A satellite antenna with a compass stands on a 27 mm high, 32 mm wide post on a drone's 1.21 mm top plate. Three M3 screws on a 22 mm circle, at 40, 140 and 270°, come from below through plate and post into the antenna's blind threads, which are 6 mm deep. The thin plate needs backing under their heads. The post's 12 mm pilot reaches 2.8 mm below the plate, and the antenna's lead comes down through its middle. A folded lip stands 24.8 mm in front of the axis, and the next plate is 36 mm down. In a 15 g landing, post and antenna push with about 6 N. Nothing magnetic may sit here. One per aircraft, 200 a year.

The load is small, but three screw heads on 1.2 mm sheet would dimple it and let the compass tilt. A ring under the plate spreads them. PA6 isn't magnetic, and at 200 a year a turned ring with three drilled holes is the simplest way to make it.

The outside is 30 mm, which covers the screw heads and stays clear of the lip. The 12.3 mm bore takes the post's pilot and lets the lead through. The holes are 3.4 mm, on the post's uneven pattern.

The height comes from the screws. With a 12 mm ring the stack is 12 + 1.2 + 27 = 40.2 mm, so a standard M3 x 45 enters the antenna by 4.8 mm of its 6 mm. A 3 mm ring would leave an M3 x 35 only 3.8 mm of thread, and an M3 x 40 would hit the bottom. The lower outer edge has a 1 mm chamfer.

CAD program (CadQuery, mm):

```python
"""Post collar. It backs the thin plate under the post."""

import math
import cadquery as cq

CLEAR = {2: 2.4, 3: 3.4, 4: 4.5}  # clearance holes by thread
POST_COLLAR_D, POST_COLLAR_BORE, POST_COLLAR_H = 30, 12.3, 12
POST_PCD = 22
POST_ANGLES = (40, 140, 270)


def polar(radius, angle):
    return (radius * math.cos(math.radians(angle)), radius * math.sin(math.radians(angle)))


POST_SCREWS = [polar(POST_PCD / 2, a) for a in POST_ANGLES]

collar = (
    cq.Workplane("XY")
    .circle(POST_COLLAR_D / 2)
    .extrude(-POST_COLLAR_H)
    .faces("<Z")
    .edges()
    .chamfer(1)
    .cut(cq.Workplane("XY").circle(POST_COLLAR_BORE / 2).extrude(-POST_COLLAR_H))
    .cut(cq.Workplane("XY").pushPoints(POST_SCREWS).circle(CLEAR[3] / 2).extrude(-POST_COLLAR_H))
)

result = collar
```
